Air enters our mist collector through a round duct collar on either side wall. This part holds the collar to the wall and clamps the gasket between them. Two per unit makes 800 a year.

All sizes are from the inlet's centre. The collar is 151 mm outside and 147 mm inside, and a duct 154 mm across slides over it. The wall is 2.5 mm sheet with a 147 mm opening and six holes for M5 screws on a 176 mm circle, two of them level with the centre. It ends 92 mm below the centre. The sponge gasket is squeezed from 4 to 2.5 mm, down to 15 mm spacer washers round the screws.

The ducts may hang 30 N on the collar, 256 mm out from the wall. Inside there is oily air, with suction up to an estimated 1,800 Pa.

The thin wall is weakest round its 147 mm opening, so this ring has to keep the joint flat. I made it 5 mm thick, twice the wall and so eight times as stiff in bending. It is S235, laser-cut complete in one pass, welded to its collar and painted.

The bore is 147 mm, the same as the collar's. The collar's whole 2 mm edge therefore lands on the ring, and no step catches oil.

The outside is 210 mm across. That leaves the sponge 7 mm of face inside the spacers and, except at the bottom, 9.5 mm outside them. A full circle would hang 13 mm below the wall, so the ring is cut flat 92 mm under its centre.

Six 5.5 mm holes follow the wall's 176 mm circle. There the M5 heads clear the duct by 6 mm. The ducts' 30 x 256 = 7,700 N mm, tipping about the lowest spacers, pulls each top screw with about 20 N.

CAD program (OpenSCAD, mm):

```openscad
// Inlet flange.

$fn = 360;

PLATE = 5;
BASE_Z = 699;
INLET_Z = 791;
COLLAR_D = 151;
COLLAR_T = 2;
INLET_FLANGE_D = 210;
INLET_CIRCLE = 176;
INLET_SCREWS = 6;
hole = 5.5;  // M5 clearance
eps = 0.01;

module circle_of(diameter, count, start = 0) {
    for (k = [0 : count - 1])
        rotate([0, 0, start + 360 * k / count])
            translate([diameter / 2, 0, 0])
                children();
}

module ring_profile() {
    difference() {
        circle(d = INLET_FLANGE_D);
        circle(r = COLLAR_D / 2 - COLLAR_T);
        // flat at the base
        translate([-INLET_FLANGE_D / 2 - eps, BASE_Z - INLET_Z - INLET_FLANGE_D])
            square([INLET_FLANGE_D + 2 * eps, INLET_FLANGE_D]);
    }
}

difference() {
    translate([0, 0, -PLATE])
        linear_extrude(height = PLATE)
            ring_profile();
    circle_of(INLET_CIRCLE, INLET_SCREWS)
        translate([0, 0, -PLATE - 1])
            cylinder(d = hole, h = PLATE + 2);
}
```
